Design the piece that ties a sliding carriage to its drive belt. One per instrument, 600 a year, in a dark chamber.

Datum: the belt's mid-width, on the plane where a clamping plate presses its teeth; belt along y, z up, the belt's back toward -x.

- Belt: 2 mm pitch, 6 mm wide, 1.4 mm thick over the teeth.
- The 2 mm clamping plate comes from +x, with M3 clearance holes at y ±7, z 9.
- The carriage's underside is at z 6.75, with M3 clearance holes at x -12.4, y ±7, and screws from above. A window in the carriage starts at x -6.4 and runs toward +x; the carriage's top is at z 14.75.
- The floor is at z -6.25 and must not be touched.
- Belt force: 65 N at most, either way along y.
- The belt is clamped first, then the carriage is lowered on.

The order of fitting asks for an L: an upright that holds the belt and stays reachable through the carriage's window, and a foot that the carriage lands on. The upright is 6 mm thick and clears the window's edge by 0.4 mm; the foot's top is the carriage seat. The underside stays 2.75 mm above the floor.

A recess 1.15 mm deep, open below, takes the 1.4 mm belt, so the plate squeezes it by 0.25 mm over 24 mm, twelve teeth. The recess is plain, which is simple to mill, but the grip then rests on that squeeze, so a pull test at 65 N is needed.

The belt runs 12.4 mm from the foot's screws. That makes 806 N mm, or 58 N sideways at each of two M3 screws 14 mm apart, besides 33 N each along the belt. The foot gives them 10 mm of thread. I mill the piece from aluminium from two sides and anodise it black.

CAD program (CadQuery, mm):

```python
"""Cross jaw. Clamped to its belt before the carriage is set down on its foot."""

import cadquery as cq

Z_FLOOR = (78, 84)
MGN12 = dict(high=13)
Z_CARRIAGE = (Z_FLOOR[1] + MGN12["high"], Z_FLOOR[1] + MGN12["high"] + 8)
PULLEY_R = 6.1
BELT_BACK = 0.65
BELT_W = 6
BELT_RISE = 6.25
JAW_GRIP = 0.5
CROSS_MOTOR = (-50, 160)
X_CROSS_JAW = -62
JAW_LENGTH = 24
JAW_PITCH = 14
JAW_RISE = 9
CROSS_JAW_SCREWS = [(X_CROSS_JAW - 6, y) for y in (-7, 7)]


def block(x, y, z):
    """A block between three pairs of limits."""
    return cq.Workplane(origin=(x[0], y[0], z[0])).box(x[1] - x[0], y[1] - y[0], z[1] - z[0], centered=False)


def jaw(thickness, height):
    """A jaw about its belt: the strand runs along y at z = 0, and the plate presses on its teeth at x = 0."""
    plate = block((-thickness, 0), (-JAW_LENGTH / 2, JAW_LENGTH / 2), (-BELT_W / 2 - 0.5, height))
    return plate.cut(block((-BELT_BACK - JAW_GRIP, 0), (-JAW_LENGTH / 2, JAW_LENGTH / 2), (-BELT_W / 2 - 0.5, BELT_W / 2 + 0.5)))


JAW_SCREWS = [(-JAW_PITCH / 2, JAW_RISE), (JAW_PITCH / 2, JAW_RISE)]
CROSS_JAW_AT = (CROSS_MOTOR[0] - PULLEY_R + JAW_GRIP, 0, Z_FLOOR[1] + BELT_RISE)

x, _, z = CROSS_JAW_AT
back, seat, low = X_CROSS_JAW - x, Z_CARRIAGE[0] - z, -BELT_W / 2 - 0.5

result = (
    jaw(-back - 0.4, JAW_RISE + 4)
    .union(block((back - 11, back + 1), (-JAW_LENGTH / 2, JAW_LENGTH / 2), (low, seat)))
    .copyWorkplane(cq.Workplane("YZ"))
    .pushPoints(JAW_SCREWS)
    .hole(3)
    .copyWorkplane(cq.Workplane("XY", origin=(0, 0, seat)))
    .pushPoints([(u - x, v) for u, v in CROSS_JAW_SCREWS])
    .hole(3)
)
```
